Three equal spacers hold a second steel plate, with a robot's head under it, 55 mm below a steel roof plate; 90 are needed a year. Each stands with its middle 67 mm from the upright axis, 120° from the next. A cable duct, 27 x 15 mm with round ends, must run straight up inside each spacer, its centre 33 mm to one side of the spacer's middle and its long side across the radius. The head hangs with about 90 N, and a sideways stop tilts the set with 10 N m.

The duct decides the section. Flat 100 x 20 tube with a 2 mm wall is 16 x 96 mm inside, so the 15 mm duct has 0.5 mm on each side and 1.5 mm at its outer end. The weld seam inside such a tube can stand out by more than 0.5 mm, so each piece is turned to put its seam in the half without the duct. The tube shields the cables as well as carrying the head.

Strength is no issue. The tilt puts about 10/(1.5 × 0.067) = 100 N on one tube, which has 460 mm² of steel. What matters is stiffness, and the 100 mm width set across the radius gives three wide feet that resist twist as a triangle.

S235 welds to both plates. Each piece is a square saw cut at 55 mm, with no holes and no further work. All three are sawn to one stop, because a difference in length would tilt the head.

The part in FreeCAD (millimetres):

```python
"""Pedestal tube, about its own middle: its lower end lies on z = 0, and x runs along the radius."""

import FreeCAD as App
import Part
from FreeCAD import Vector

PEDESTAL_A = 100
PEDESTAL_B = 20
PEDESTAL_L = 55
PEDESTAL_WALL, PEDESTAL_R = 2, 3


def rounded_bar(narrow, wide, radius, length):
    bar = Part.makeBox(narrow, wide, length, Vector(-narrow / 2, -wide / 2, 0))
    upright = [e for e in bar.Edges if e.BoundBox.ZLength > length / 2]
    return bar.makeFillet(radius, upright)


def tube_section(narrow, wide, wall, radius, length):
    outer = rounded_bar(narrow, wide, radius, length)
    inner = rounded_bar(narrow - 2 * wall, wide - 2 * wall, radius - wall, length)
    return outer.cut(inner)


tube = tube_section(PEDESTAL_B, PEDESTAL_A, PEDESTAL_WALL, PEDESTAL_R, PEDESTAL_L)

result = tube
Part.show(result)
```
